In a battery box, this part joins the plus end of one AA cell to the minus end of its neighbour and carries up to 5 A. Take the plane of the box wall behind it, midway between the two cell axes, as datum: the plus cell lies at +7.5 mm with its nub 1.6 mm off the wall, and at −7.5 mm a coil spring, 6 mm outside and 4.6 mm inside, must be fixed for the minus end. The part slides down the wall from the open side to a floor 6.6 mm below the axes, past a 1.2 mm rib at the centre that rises to 2.9 mm below them, and behind two posts that begin 11.8 mm either side of centre and stand 1.05 mm off the wall. It must stay put without tools or glue; 15,000 a year.

One stamping from 0.4 mm steel DC01 strip, nickel plated against corrosion, can do every job here. The blank is 28 mm wide, so both edges reach behind the posts. A 1.5 mm slit straddles the rib and leaves at least 7.9 mm of metal beside the pilot hole, or 3.2 mm² for 5 A.

For the plus end I emboss a pad 1.2 mm high, which with the strip makes up the 1.6 mm to the cell's nub. Its flat is 4.6 mm across and its sides slope at 45 degrees. For the minus end I draw a collar of 4.6 mm that fits inside the spring and is flared over its end coil.

Two barbs are lanced out near the edges at 21 degrees. They stand about 0.8 mm off the strip, a little more than the posts leave free, and point against the way in, so the contact slides down easily and then bites. The upper corners have a 6.5 mm radius.

CAD program (FreeCAD, mm):

```python
"""Right contact."""

import FreeCAD as App
import Part
from FreeCAD import Vector

SIDES = (-1, 1)
CELL_PITCH = 15
CRADLE_Z = 2.5
CONTACT_T = 0.4
CONTACT_R = 6.5
CONTACT_FOOT = 6.4
PAD_D, PAD_H, PAD_HOLE, COLLAR_H, CONTACT_SLIT_W = 4.6, 1.2, 1.2, 0.8, 1.5
BARB_X, BARB_Y, BARB_W, BARB_L, BARB_RISE = 5.1, -4, 1.2, 2.2, 21
PILOT_D, PILOT_Y = 1.5, 2.5  # a hole for the die's pilot pin
SOLDER_TAB_W, SOLDER_TAB_END = 3.2, -13.2
SPRING_D = 6
SPRING_WIRE = 0.7


def contact_outline(double):
    """Corners of the blank as (x, y, radius)."""
    if double:
        x, slit = CELL_PITCH / 2 + CONTACT_R, CONTACT_SLIT_W / 2
        return [(-x, -CONTACT_FOOT, 0.4), (-slit, -CONTACT_FOOT, 0.4), (-slit, -CRADLE_Z - 0.4, 0.3), (slit, -CRADLE_Z - 0.4, 0.3), (slit, -CONTACT_FOOT, 0.4),
                (x, -CONTACT_FOOT, 0.4), (x, CONTACT_R, CONTACT_R), (-x, CONTACT_R, CONTACT_R)]
    x, tab = CONTACT_R, SOLDER_TAB_W / 2
    return [(-x, -CONTACT_FOOT, 0.4), (-tab, -CONTACT_FOOT, 1), (-tab, SOLDER_TAB_END, tab - 0.1), (tab, SOLDER_TAB_END, tab - 0.1), (tab, -CONTACT_FOOT, 1),
            (x, -CONTACT_FOOT, 0.4), (x, CONTACT_R, CONTACT_R - 0.1), (-x, CONTACT_R, CONTACT_R - 0.1)]


def rounded_face(corners):
    """Face with square corners, each rounded to its radius."""
    points = [Vector(x, y, 0) for x, y, r in corners]
    arcs = []
    for i, (x, y, r) in enumerate(corners):
        p = points[i]
        back = (points[i - 1] - p).normalize()
        ahead = (points[(i + 1) % len(points)] - p).normalize()
        inward = back + ahead
        centre = p + inward * r
        middle = centre - inward * (r / inward.Length)
        arcs.append((p + back * r, middle, p + ahead * r))
    edges = []
    for i, (start, middle, end) in enumerate(arcs):
        edges.append(Part.Arc(start, middle, end).toShape())
        edges.append(Part.LineSegment(end, arcs[(i + 1) % len(arcs)][0]).toShape())
    return Part.Face(Part.Wire(edges))


pad_x = CELL_PITCH / 2
collar_x = -CELL_PITCH / 2

double = None not in (pad_x, collar_x)
corners = contact_outline(double)
barb_x, way = BARB_X + double * CELL_PITCH / 2, 1 if double else -1

plate = rounded_face(corners).extrude(Vector(0, 0, CONTACT_T))
pilot_y = PILOT_Y if double else SOLDER_TAB_END + SOLDER_TAB_W / 2
plate = plate.cut(Part.makeCylinder(PILOT_D / 2, CONTACT_T + 2, Vector(0, pilot_y, -1)))
for s in SIDES:
    plate = plate.cut(Part.makeBox(BARB_W, BARB_L, CONTACT_T + 2, Vector(s * barb_x - BARB_W / 2, BARB_Y - BARB_L / 2, -1)))

for s in SIDES:
    barb = Part.makeBox(BARB_W, BARB_L + 0.1, CONTACT_T,
                        Vector(-BARB_W / 2, way * (BARB_L - 0.1) / 2 - (BARB_L + 0.1) / 2, -CONTACT_T / 2))
    bend = App.Placement(Vector(s * barb_x, BARB_Y - way * BARB_L / 2, CONTACT_T / 2),
                         App.Rotation(Vector(1, 0, 0), way * BARB_RISE))
    plate = plate.fuse(barb.transformed(bend.toMatrix()))
plate = plate.removeSplitter()

if pad_x is not None:
    plate = plate.fuse(Part.makeCone(PAD_D / 2 + PAD_H, PAD_D / 2, PAD_H, Vector(pad_x, 0, CONTACT_T)))
    plate = plate.cut(Part.makeCone(PAD_D / 2 + PAD_H, PAD_D / 2, PAD_H, Vector(pad_x, 0, 0)))
    plate = plate.cut(Part.makeCylinder(PAD_HOLE / 2, 3, Vector(pad_x, 0, -1)))
if collar_x is not None:
    plate = plate.fuse(Part.makeCylinder(SPRING_D / 2 - SPRING_WIRE, CONTACT_T + COLLAR_H, Vector(collar_x, 0, 0)))
    plate = plate.cut(Part.makeCylinder(SPRING_D / 2 - SPRING_WIRE - CONTACT_T / 2, 3, Vector(collar_x, 0, -1)))

result = plate.removeSplitter()
Part.show(result)
```
